The rotating table of a welding turntable carries 20,000 kg on two saddles up to 500 mm from its axis, supports work 1,050 mm across, and passes 4,800 N m and 630 A. Heights count from the top of the slewing ring below, whose rotating part is 662 mm across with fourteen M16 threads on a 620 mm circle: the working face lies at +43, a fixed guard band of radius 587 to 590 ends at +7.6, and 36 mm brushes rub underneath at radius 150. It also takes a flush centre cover 139.7 x 10 mm (four M6 on 116), M16 eye bolts with 27 mm shanks, and M16 rhombus nuts (DIN 508, size 22) in six directions at radius 420 to 520, each above a closing plate with M6 screws 140 x 60 mm apart about radius 476; slag must not get through, and 60 are made yearly.

A disc this size is flame-cut from S355, stress-relieved, turned on the vertical lathe, then milled and drilled. It is 1,200 mm across and 43 mm thick over the ring, where a 662.2 x 3 mm recess centres it. Outside the ring it is 40 mm thick to radius 578, then steps up to a 30 mm rim. The rim clears the guard band by 5.4 mm, and the step hangs inside the band as a labyrinth.

Six T-slots run from radius 350 to 565, with a 22 mm throat 24 mm deep over a 38 x 16 mm room. They end short of the rim, so the edge stays whole. The M16 screw heads sit in 17 mm counterbores, 1 mm below the face. The eye-bolt holes are blind: 33 mm deep in 40 mm.

Four turned grooves at radii 200 to 500 centre the work. Peak stress under two saddles is estimated below 312 MPa, against a yield of 335 MPa; this is to be tested.

CAD program (build123d, mm):

```python
"""Faceplate; z = 0 is the rim's underside, 13 above the top of the slewing ring."""

import math
from build123d import *

EDGE = 0.5
TABLE_D = 1200
TABLE_T = 30
HUB_T, WEB_T, WEB_R, RIM_R = 43, 40, 578, 582  # the plate steps down into the guard, and makes a labyrinth with its band
HUB_Z, WEB_Z = TABLE_T - HUB_T, TABLE_T - WEB_T
TABLE_EDGE = 2
GROOVE_RADII, GROOVE_W, GROOVE_DEPTH = (200, 300, 400, 500), 3, 1.5
SLOTS, SLOT_W, SLOT_FROM, SLOT_TO = 6, 22, 350, 565
SLOT_THROAT, SLOT_ROOM = 24, 38  # DIN 650 size 22, head room 38 x 16
FLOOR_T = 4.76
FLOOR_R, FLOOR_PITCH = 476, (140, 60)  # screws of the closing plate under each slot
M6_THREAD, M6_DRILL = 14, 18  # blind holes
EYE_CIRCLE, EYE_ANGLE = 1000, 150
EYE_THREAD, EYE_DRILL = 29, 33  # blind, so that no slag drops into the guard
COVER_D, COVER_T, COVER_CIRCLE, COVER_ANGLE, COVER_OPENING = 140, 10, 116, 30, 90
COUNTERBORE, COUNTERBORE_D = 17, 26
RECESS, COLLAR_R = 3, 338
RING_BOLTS = 14
OUTER_CIRCLE = 620
OUTER_ANGLE = 8
RING_D = 662
RECESS_D = RING_D + 0.2
CLEARANCE = {4: 4.5, 6: 6.6, 8: 9, 10: 12, 12: 13.5, 16: 17.5}
CUT = Mode.SUBTRACT


def polar(radius, angle):
    return radius * math.cos(math.radians(angle)), radius * math.sin(math.radians(angle))


def bolt_circle(diameter, count, start=0):
    return [polar(diameter / 2, start + k * 360 / count) for k in range(count)]


def corners(pitches, centre=(0, 0)):
    return [(centre[0] + i * pitches[0] / 2, centre[1] + j * pitches[1] / 2) for i in (-1, 1) for j in (-1, 1)]


def outline(points, plane=Plane.XZ):
    """A closed polygon; on the XZ plane it is the half section of a turned piece."""
    with BuildSketch(plane) as sketch:
        with BuildLine():
            Polyline(*points, close=True)
        make_face()
    return sketch.sketch


OUTER_HOLES = bolt_circle(OUTER_CIRCLE, RING_BOLTS, OUTER_ANGLE)
COVER_HOLES = bolt_circle(COVER_CIRCLE, 4, COVER_ANGLE)
EYE_HOLES = bolt_circle(EYE_CIRCLE, 2, EYE_ANGLE)
FLOORS = [Rot(0, 0, k * 360 / SLOTS) * Pos(FLOOR_R, 0, WEB_Z - FLOOR_T) for k in range(SLOTS)]
FLOOR_SCREWS = [tuple((floor * Pos(*hole)).position)[:2] for floor in FLOORS for hole in corners(FLOOR_PITCH)]
TABLE_UNDERSIDE = [(RECESS_D / 2, HUB_Z), (RECESS_D / 2, HUB_Z - RECESS), (COLLAR_R, HUB_Z - RECESS), (COLLAR_R, WEB_Z), (WEB_R, WEB_Z), (RIM_R, 0)]

rim, seat = TABLE_D / 2, TABLE_T - COVER_T
with BuildPart() as piece:
    revolve(outline([(COVER_OPENING / 2, HUB_Z), *TABLE_UNDERSIDE, (rim - TABLE_EDGE, 0), (rim, TABLE_EDGE),
                     (rim, TABLE_T - TABLE_EDGE), (rim - TABLE_EDGE, TABLE_T), (COVER_D / 2 + EDGE, TABLE_T), (COVER_D / 2, TABLE_T - EDGE),
                     (COVER_D / 2, seat), (COVER_OPENING / 2, seat)]))
    for r in GROOVE_RADII:  # centring rings
        revolve(outline([(r - GROOVE_W / 2, TABLE_T), (r, TABLE_T - GROOVE_DEPTH), (r + GROOVE_W / 2, TABLE_T)]), mode=CUT)
    for width, depth in ((SLOT_W, WEB_T), (SLOT_ROOM, WEB_T - SLOT_THROAT)):  # DIN 650 size 22
        with BuildSketch(Plane.XY.offset(WEB_Z)):
            with PolarLocations((SLOT_FROM + SLOT_TO) / 2, SLOTS):
                SlotCenterToCenter(SLOT_TO - SLOT_FROM - SLOT_W, width)
        extrude(amount=depth, mode=CUT)
    with Locations(*[(x, y, TABLE_T) for x, y in OUTER_HOLES]):
        CounterBoreHole(CLEARANCE[16] / 2, COUNTERBORE_D / 2, COUNTERBORE)
    with Locations(*[(x, y, TABLE_T) for x, y in EYE_HOLES]):  # M16 for DIN 580 eye bolts, shank 27 long
        CounterBoreHole(7, 8, EYE_THREAD, EYE_DRILL)
    with Locations(*[Plane((x, y, seat)) for x, y in COVER_HOLES], *[Plane((x, y, WEB_Z)).reverse() for x, y in FLOOR_SCREWS]):  # M6
        CounterBoreHole(2.5, 3, M6_THREAD, M6_DRILL)

result = piece.part
```
